The switch housing on a hand truck's handle comes in two halves that clamp round a 22.2 mm chromed tube, and rain must not get in at the joint or along the tube. Each half has a rim 2 mm wide, 50 x 112 mm outside with 7 mm corners, lying from 30 mm on one side of the tube's axis to 20 mm on the other. Rim and end arches both stop 1 mm short of the joint's middle plane and of the tube. In each half two ribs, 1.2 mm thick and 48.5 mm either way from the middle, bear on the tube itself. Four 2.9 mm screws pass through at 24.5 and 14.5 mm from the axis, 50.5 mm either way from the middle. One seal goes on each half, so 800 a year are needed, and they must survive sun and being opened for repair.

The leak path isn't flat: it runs along the rim and then climbs over the tube at both ends. A die-cut sheet would leave a gap where it turns up, so I mould the seal to that shape in EPDM, which stands sun and rain.

It is 1.2 mm thick everywhere. The 1 mm gap squeezes it by a sixth, on the rim and round the tube alike. The frame is 3 mm wide, 1 mm more than the rim, so a slight shift doesn't uncover the joint.

Such a thin frame would wander during assembly. Round pads of 9.2 mm at the corners, with 3 mm holes, let the four screws hold it in place. The two pads next to the tube reach in to 9.9 mm from its axis, which is less than its radius of 11.1 mm. Arched like the strips at the ends, they would climb about 7 mm up its side and run under the ribs, which leave no room for 1.2 mm of rubber: it would hold the ribs off the tube or be cut. So the pads stay flat, 1.2 mm high, and only the 3 mm strips at the ends climb the tube. The shape is the same end for end, so turned over it fits the other half too, and one mould makes both.

The part in build123d (millimetres):

```python
"""Pod gasket. A frame on a half's rim, which arches over the grip at both ends, and is held by the four screws"""

from build123d import *

SIDES = (-1, 1)  # the two ends, along the tube
HANDLE_D = 22.225
POD_X0 = -30
POD_X1 = 20
POD_LONG = 112
POD_R = 7
POD_SCREWS = [(x, s * (POD_LONG / 2 - 5.5)) for x in (POD_X0 + 5.5, POD_X1 - 5.5) for s in SIDES]
GASKET_T, GASKET_WIDE, GASKET_PAD = 1.2, 3, 4.6  # each half squeezes a gasket by a sixth, along its rim and round the grip
UPWARD = (Align.CENTER, Align.CENTER, Align.MIN)


def round_grip(gap=0):
    """The grip as a solid, so much thicker all round."""
    with BuildPart() as grip:
        Cylinder(HANDLE_D / 2 + gap, 2 * POD_LONG, rotation=(90, 0, 0))
    return grip.part


middle, wide = (POD_X0 + POD_X1) / 2, POD_X1 - POD_X0
with BuildSketch() as frame:
    with Locations((middle, 0)):
        RectangleRounded(wide, POD_LONG, POD_R)
        RectangleRounded(wide - 2 * GASKET_WIDE, POD_LONG - 2 * GASKET_WIDE, 1, mode=Mode.SUBTRACT)
    with Locations(*POD_SCREWS):
        Circle(GASKET_PAD)
        Circle(3 / 2, mode=Mode.SUBTRACT)
with BuildPart() as gasket:
    Box(4 * wide, POD_LONG + 2, GASKET_T, align=UPWARD)
    add(round_grip(GASKET_T))
    add(round_grip(), mode=Mode.SUBTRACT)
    extrude(frame.sketch, HANDLE_D, mode=Mode.INTERSECT)
    with Locations((0, 0, GASKET_T)):
        Box(4 * wide, POD_LONG - 2 * GASKET_WIDE, HANDLE_D, align=UPWARD, mode=Mode.SUBTRACT)  # the pads stay flat, as the ribs bear on the grip itself

result = gasket.part
```
